In a robot's wrist, a block swings between two fixed aluminium cheeks. Design the pin it swings on. The same pin also hangs the air cylinder that drives the swing, so each robot has two: 600 a year.

Measured from the middle, both sides alike:
- cheeks from 33.5 to 43.03 mm, with plain 12 mm holes;
- dry-running bushes of 12 mm bore in the swinging block, their load centred at about 26.9 mm.

The load is up to 3 kN across the pin, shared by both bushes. The swing is a quarter turn, there and back in each machine cycle. The pin has to come out sideways for service, without a press, and must not creep out by itself. Where it hangs the cylinder, an upright duct passes one end of the pin, with its wall 49 mm from the middle: the pin must end short of it, and comes out to the other side.

A plain round pin is the simplest pivot, so it is turned from C45 bar. The diameter is 11.97, which leaves 0.03 mm of play in the 12 mm holes, so it slides in by hand.

Each side carries 1.5 kN, with 11.4 mm between the middle of the bush and the middle of the cheek. That bends the pin with 17 N m. Its section modulus is 168 mm³, so the stress is about 102 MPa, under a third of what C45 bears.

Two grooves, 9 in diameter and 1.15 wide, take standard E-clips. They begin 0.15 mm outside the cheeks, so the clips hold the pin without squeezing the wrist. The grooves lie outside the loaded length and do not weaken it. Beyond each remains 2.35 mm of full diameter and a chamfer to lead the pin in, for a total length of 95 mm. Each end lies 47.5 mm from the middle, which leaves 1.5 mm to the duct. The clip on that side slides off edgewise, in the 6 mm between cheek and duct.

The part in CadQuery (millimetres):

```python
"""Wrist pin."""

import cadquery as cq

T10 = 9.53
WRIST_IN = 33.5
PIN_D = 12
PIN_PLAY = 0.03


def wrist_pin_profile():
    r, groove = (PIN_D - PIN_PLAY) / 2, WRIST_IN + T10 + 0.15
    half = [(r, groove), (4.5, groove), (4.5, groove + 1.15), (r, groove + 1.15), (r, groove + 3.5), (r - 0.8, groove + 4.3), (0, groove + 4.3)]  # DIN 6799 grooves
    return [(u, -z) for u, z in reversed(half)] + half


pin = (
    cq.Workplane("XZ")
    .polyline(wrist_pin_profile())
    .close()
    .revolve(360, (0, 0, 0), (0, 1, 0))
)

result = pin
```
